- Supports the free end of a pinion that swings a robot leg sideways, so the gearhead's own bearings are spared.
- Datum: outer face of the hip housing's rear wall, on the pinion's axis; heights away from the wall.
- Pinion: 26.3 mm across its teeth up to 24 mm, then a hardened 20 mm journal up to 35.5 mm. A 20 mm washer, 3 mm thick, is screwed on its end afterwards.
- Mating wheel: axis 47.5 mm to one side, 73.8 mm across its teeth, from 8 to 24 mm high.
- Gearhead behind the 10 mm wall: four M4 threads on a 35 mm circle, one of them toward the wheel.
- Load: 1.9 kN at the teeth, 16 mm from the wall.
- Open gears, greased.
- Two a year.

Most of this piece is a ring round the pinion, so it is turned from 6061: 44 mm outside, 37 mm high, bored 28 mm to clear the teeth by 0.85 mm all round.

The wheel needs a way in. One side is milled off 9 mm from the axis, up to 25 mm high. The wheel's teeth come to 47.5 − 36.9 = 10.6 mm, so 1.6 mm stays free beside them and 1 mm above. Over the opening the ring is whole again and holds a drawn needle cup, 20 × 26 × 10 mm, on the journal. A 2 mm lip outside the cup is bored 21 mm, so the end washer passes.

Three of its four M4 holes take long screws through bridge and wall into the gearhead. Two 4 mm dowels on the closed side keep the bearing in line with the pinion.

CAD program (FreeCAD, mm):

```python
"""Pinion bridge. Carries the roll pinion's outer end, which spares the gearhead's bearings; open on +X for the wheel"""

import math
import FreeCAD as App
import Part
from FreeCAD import Vector

LEAD_IN = 0.5
DOWEL_GRIP = 0.02
NEEDLE_GRIP = 0.03
CLEAR = {3: 3.4, 4: 4.5, 5: 5.5, 6: 6.6, 10: 11}
NEEDLE_BORE, NEEDLE_D, NEEDLE_W = 20, 26, {"HK2010": 10, "HK2016": 16}  # drawn cups, running on hardened journals
GEARMOTORS = {"Yaw": dict(head=36, head_length=30, can=35, length=102, cap=7, pilot=22, circle=28, screw=3, shaft=6, reach=14, ratio=5.8, flange=5),
              "Roll": dict(head=42, head_length=58, can=40, length=132, cap=9, pilot=28, circle=35, screw=4, shaft=12, reach=34.5, ratio=113, flange=0),
              "Thigh": dict(head=52, head_length=76, can=50, length=180, cap=5, pilot=32, circle=40, screw=5, shaft=12, reach=29, ratio=66, flange=27)}
BRIDGE_D, BRIDGE_H, BRIDGE_LIP, BRIDGE_BORE, BRIDGE_FLAT, BRIDGE_DOWEL_R, BRIDGE_DOWEL_TURNS = 44, 37, 2, 28, 9, 18, (135, 225)


def polar(radius, angle):
    return radius * math.cos(math.radians(angle)), radius * math.sin(math.radians(angle))


def circle_of(radius, count, start=0):
    return [polar(radius, start + 360 * k / count) for k in range(count)]


def bore(x, y, z, d, depth):
    return Part.makeCylinder(d / 2, depth, Vector(x, y, z - depth))


def half_section(*corners):
    """The half section of a turned piece through (diameter, z) or (diameter, z, chamfer)."""
    points = []
    for before, (d, z, *size), after in zip(corners[-1:] + corners[:-1], corners, corners[1:] + corners[:1]):
        here = Vector(d / 2, 0, z)
        points += [here + (Vector(c[0] / 2, 0, c[1]) - here).normalize() * size[0] for c in (before, after)] if size else [here]
    return Part.Face(Part.makePolygon(points + points[:1]))


BRIDGE_SEAT_Z = BRIDGE_H - BRIDGE_LIP - NEEDLE_W["HK2010"]

seat, lip, lip_z = NEEDLE_D - NEEDLE_GRIP, NEEDLE_BORE + 1, BRIDGE_H - BRIDGE_LIP
section = half_section((BRIDGE_BORE, 0), (BRIDGE_D, 0), (BRIDGE_D, BRIDGE_H, LEAD_IN), (lip, BRIDGE_H), (lip, lip_z), (seat, lip_z),
                       (seat, BRIDGE_SEAT_Z, LEAD_IN), (BRIDGE_BORE, BRIDGE_SEAT_Z))
bridge = section.revolve(Vector(0, 0, 0), Vector(0, 0, 1), 360)
bridge = bridge.cut(Part.makeBox(BRIDGE_D, BRIDGE_D, BRIDGE_SEAT_Z, Vector(BRIDGE_FLAT, -BRIDGE_D / 2, 0)))
for x, y in circle_of(GEARMOTORS["Roll"]["circle"] / 2, 4):
    bridge = bridge.cut(bore(x, y, BRIDGE_H, CLEAR[4], BRIDGE_H))
for turn in BRIDGE_DOWEL_TURNS:
    bridge = bridge.cut(bore(*polar(BRIDGE_DOWEL_R, turn), BRIDGE_H, 4 + DOWEL_GRIP, BRIDGE_H))

result = bridge.removeSplitter()
Part.show(result)
```
